In a small table drive, a ball bearing sits flush in the side of an aluminium block. Something has to keep it from walking out.

- Bearing: outer ring 15 mm across. The inner ring, 8.9 mm across, turns with a 6 mm shaft and must stay free.
- Block: flat face with two M3 threads, 12.5 mm either side of the shaft's axis, 5.5 mm deep.
- A coupling 16 mm across turns on the shaft, its back 2.4 mm off the block's face.
- A bracket's foot lies 15 mm from the axis, square to the line of the threads.
- Thrust: none in running, as the gear teeth are straight. Allow 20 N for a push during assembly.
- It must come off with a hex key when the bearing is changed.
- Quantity: 25 a year.

Only 2.4 mm lie between the block and a turning coupling, so this has to be a thin flat plate. I cut it by laser from 1.5 mm 304 stainless sheet, which leaves 0.9 mm of air to the coupling and needs no coating.

The hole in the middle is 13 mm. It laps the outer ring by 1 mm all round and stands 2 mm clear of the turning inner ring. The plate is 34 x 18 mm with 4 mm corners. Half its width is 9 mm, well inside the 15 mm to the bracket's foot.

The two screw holes are 3.4 mm, on the block's threads. An M3 head reaches in to 9.75 mm from the axis, and the coupling's rim is at 8 mm, so plain cap screws can stand on the plate. With 20 N shared by two screws, strength decides nothing here.

The model, in CadQuery:

```python
"""Bearing retainer."""

import cadquery as cq

CLEAR = {2.5: 2.9, 3: 3.4, 4: 4.5, 6: 6.6}
RETAINER_T, RETAINER_W, RETAINER_L, RETAINER_BORE, RETAINER_SCREW, RETAINER_R = 1.5, 18, 34, 13, 12.5, 4

retainer = (
    cq.Workplane("XY")
    .box(RETAINER_L, RETAINER_W, RETAINER_T, centered=(True, True, False))
    .edges("|Z")
    .fillet(RETAINER_R)
    .faces(">Z")
    .workplane(origin=(0, 0, 0))
    .hole(RETAINER_BORE)
    .faces(">Z")
    .workplane(origin=(0, 0, 0))
    .rarray(2 * RETAINER_SCREW, 1, 2, 1)
    .hole(CLEAR[3])
)

result = retainer
```
